Thin steel panels, 2 mm thick, close the sides of our router's bed. They are screwed only to the posts, and between posts the top edge can be pushed in by a knee or a trolley. Please design a backing for that edge.

The side beam's flat underside is 520 mm above the floor. The panel hangs below it, with its top edge at 512 mm and its back face 25 mm inside the beam's outer face. The posts on either side leave a gap of 1,685 mm, and their outer faces lie in the plane of the panel's back. Take 200 N anywhere along the edge. There are 800 to make each year, so keep it simple.

The backing only has to stop the edge from moving inwards. A strip of S235 flat bar, 30 x 6 mm, stands on edge under the beam and is welded to it.

It reaches down to 490 mm, so it overlaps the panel by 22 mm. Its outer face lies in the same plane as the posts, and the panel rests flat on all three.

With 200 N at the lower edge, 30 mm below the weld, and the load spread over 100 mm of length, the bar sees 10 MPa.

It is sawn to 1,665 mm, which leaves 10 mm to each post. The length then needs no fitting. There are no holes, since the panel's screws are all at the posts.

The model, in FreeCAD:

```python
"""Panel batten. Backs the upper edge of a side panel"""

import FreeCAD as App
import Part
from FreeCAD import Vector

BED_Z = (520, 770)
POST_X = (-1935, 0, 1935)
POST_L = 250
POST_Y = (655, 775)
SILL_X = (POST_L / 2, POST_X[2] - POST_L / 2)


def block(xs, ys, zs):
    size = [abs(b - a) for a, b in (xs, ys, zs)]
    return Part.makeBox(*size, Vector(min(xs), min(ys), min(zs)))


batten = block((SILL_X[0] + 10, SILL_X[1] - 10), (-POST_Y[1], -POST_Y[1] + 6), (BED_Z[0] - 30, BED_Z[0]))

result = batten
Part.show(result)
```
